The levers driven by a circuit breaker's closing springs swing on this axle. Distances run along it from the mechanism's middle.
- Walls: inner faces at 43 mm on both sides, 4 mm thick, 14 mm holes. They are fitted over the axle's ends.
- Two levers, each from 10 to 16 mm off the middle, bore 20 mm, swing 30°. Sleeves of the same bore stand between them and the walls.
- Outside the right wall the axle passes a plate with a 14.2 mm hole, from 59 to 63 mm.
- Beyond that it carries a ratchet pawl, bore 10 mm, from 79.5 to 85.5 mm, which must swing freely and stay on.
- When closing ends, the levers land on a stop: allow 14 kN at each lever, an estimate to be tested.
- Pawl: 30 N m at 32 mm, or 0.94 kN.
- 2,000 a year, for indoor switchboards.

Bending under the landing levers sets the diameter. Each lever loads the axle 32 mm from the middle of its wall: 14 kN x 32 mm / 780 mm³ = 575 MPa at 19.95 mm diameter. At 13.95 mm throughout it would be 1680 MPa. So the axle is thick between the walls and steps down to 13.95 mm only where it enters them, where little bending is left. It is turned from 42CrMo4, hardened, and ground on its fits.

The thick part is 86 mm long. Its shoulders meet both walls, so the axle cannot shift endways.

On the right the 13.95 mm diameter runs on to 79.3 mm. Even without help from the plate, the pawl bends it with only 0.94 kN x 35.5 mm / 266 mm³ = 125 MPa at the wall. A 9.95 mm journal, 6.4 mm long, gives the 6 mm pawl 0.4 mm of play. An E-clip in an 8 mm groove keeps it on.

The part in build123d (millimetres):

```python
"""Drive pivot. Stands between the walls, and carries the holding pawl outside the right one."""

import math
from build123d import *

def polar(centre, radius, angle):
    return (centre[0] + radius * math.cos(math.radians(angle)), centre[1] + radius * math.sin(math.radians(angle)))


def heading(start, end):
    return math.degrees(math.atan2(end[1] - start[1], end[0] - start[0]))


RUN = 0.05  # off a shaft that runs in a reamed hole
FLOAT = 0.2  # between neighbours on a shaft
E_CLIP = {2.3: (6, 0.6, 0.8), 4: (9, 0.7, 0.9), 6: (12, 0.7, 0.9), 8: (16, 1, 1.1), 10: (20, 1.2, 1.5)}  # DIN 6799: outside, thick, groove width
PIN_END = 1.5  # beyond a clip's groove
WALL_X = 43
WALL_T = 4
WALL_OUT = WALL_X + WALL_T
DRIVE_PIVOT_D = 20
HAND_RATCHET_X = 82.5
RATCHET_T = 6
HOLDING_PAWL_X = HAND_RATCHET_X - RATCHET_T / 2


def outline(*corners, r=0):
    """A polygon with its corners rounded by r; a corner (u, v, radius) has a radius of its own."""
    if sum(a[0] * b[1] - a[1] * b[0] for a, b in zip(corners, corners[1:] + corners[:1])) < 0:
        corners = corners[::-1]
    turns = []
    for before, corner, after in zip(corners[-1:] + corners[:-1], corners, corners[1:] + corners[:1]):
        radius = corner[2] if len(corner) > 2 else r
        arrive, leave = heading(before, corner), heading(corner, after)
        half = ((leave - arrive + 180) % 360 - 180) / 2
        back = radius * abs(math.tan(math.radians(half)))
        crown = polar(corner, radius / math.cos(math.radians(half)) - radius, arrive + half + math.copysign(90, half))
        turns.append([polar(corner, -back, arrive), crown, polar(corner, back, leave)] if back > 0.05 else [corner[:2]])
    edges = [Edge.make_line(first[-1], second[0]) for first, second in zip(turns, turns[1:] + turns[:1]) if math.dist(first[-1], second[0]) > 1e-6]
    with BuildSketch() as sketch:
        make_face(edges + [Edge.make_three_point_arc(*turn) for turn in turns if len(turn) == 3])
    return sketch.sketch


def turned(*steps, start=0, bore=0, lead=0.4):
    """Revolves (diameter, length) steps about z, from start upward, with both ends chamfered."""
    z, profile = start, []
    for d, long in steps:
        profile += [(d / 2, z), (d / 2, z + long)]
        z += long
    if lead:
        first, last = profile[0][0], profile[-1][0]
        profile = [(first - lead, start), (first, start + lead), *profile[1:-1], (last, z - lead), (last - lead, z)]
    revolve(Plane.XZ * outline((bore / 2, start), *profile, (bore / 2, z)), Axis.Z)


def clip_end(d, groove):
    """The steps at the end of a pin that takes an E-clip."""
    return [(groove, E_CLIP[groove][2]), (d, PIN_END)]


with BuildPart() as pin:
    turned((14 - RUN, WALL_T), (DRIVE_PIVOT_D - RUN, 2 * WALL_X), (14 - RUN, HOLDING_PAWL_X - FLOAT - WALL_X), (10 - RUN, RATCHET_T + 2 * FLOAT),
           *clip_end(10 - RUN, 8), start=-WALL_OUT)

result = pin.part
```
